Under the slats of a cutting table, trapped air raises the water. Three of these parts, end to end, form one tank's air chamber.

Heights are from the tank floor's top. The tank is 2,788 mm wide and 6,308 mm long inside, and its end walls close the chamber. Two upright plates at x = ±400 prop the roof from below. The air pipes enter an end wall between z = 175 and 237, and must open under the roof. Cross beams pass overhead at z = 274. The level has to change by at least 100 mm, and water must flow in and out at the bottom.

Slag buckets with a base of 520 x 2,600 mm stand across the top, up to 800 kg each. Always wet. We build 120 a year.

The chamber is an upside-down channel, so I fold each third from one 6 mm S235 sheet, 2,103 mm long, and paint it. Two folds leave no lengthwise weld in the roof; the joints at the ends must still be welded airtight.

It is 2,400 mm wide and 244 mm high. The roof's underside is at 238, just above the air pipes, and its top stays 30 mm below the beams.

Each skirt has three ports at its foot, 300 mm wide and 60 mm high. Air can fill the space above them, 178 mm deep: 178 x 2,388 / 2,788 = 152 mm of level change.

A full bucket presses with about 6.3 kPa. Over the 800 mm between supports, 0.0063 x 800² / 8 / 6 gives 84 MPa, safe for S235 with some loss to rust.

The air also lifts. With the buckets out, each third holds 0.178 x 2.388 x 2.103 = 0.89 m³ of air under water, which pulls up with 890 kg against the hood's own 280 kg. Both skirts must therefore be welded to the tank floor between their ports.

CAD program (OpenSCAD, mm):

```openscad
// Air hood. One bay of the air chamber; water passes through the ports at the foot of its skirts.
//
// z = 0 is the underside of the 6 mm tank floor, so heights here are 6 more than from the floor's top.

$fn = 96;
eps = 0.1;

function row(count, pitch, middle = 0) =
    [for (k = [0 : count - 1]) middle + pitch * (k - (count - 1) / 2)];

TANK_LONG = 6320;
TANK_WALL = 6;
TANK_CLEAR = TANK_LONG - 2 * TANK_WALL;
FLOOR_PLATES = 3;
BAY = TANK_CLEAR / FLOOR_PLATES;
AIR_HOOD_WIDE = 2400;
AIR_HOOD_TOP = 250;
AIR_PORT = [300, 60];

port_corner = 20;
bend_radius = 1.5 * TANK_WALL;  // inside of the fold

module rectangle(size, corner) {
    offset(r = corner) offset(delta = -corner) square(size, center = true);
}

// A rectangle that stands on foot, with its two top corners round.
module arch(wide, foot, top, corner) {
    hull() {
        translate([-wide / 2, foot]) square([wide, top - corner - foot]);
        for (side = [-1, 1])
            translate([side * (wide / 2 - corner), top - corner]) circle(r = corner);
    }
}

// The section of the folded sheet.
module folded() {
    difference() {
        arch(AIR_HOOD_WIDE, TANK_WALL, AIR_HOOD_TOP, bend_radius + TANK_WALL);
        arch(AIR_HOOD_WIDE - 2 * TANK_WALL, TANK_WALL - eps, AIR_HOOD_TOP - TANK_WALL, bend_radius);
    }
}

// A window with round corners through both skirts.
module opening(y, z, size, corner) {
    translate([0, y, z])
        rotate([90, 0, 90])
            linear_extrude(height = AIR_HOOD_WIDE + 2 * eps, center = true)
                rectangle(size, corner);
}

difference() {
    rotate([90, 0, 0])
        linear_extrude(height = BAY, center = true)
            folded();
    for (y = row(3, BAY / 3))
        opening(y, TANK_WALL, [AIR_PORT[0], 2 * AIR_PORT[1]], port_corner);
}
```
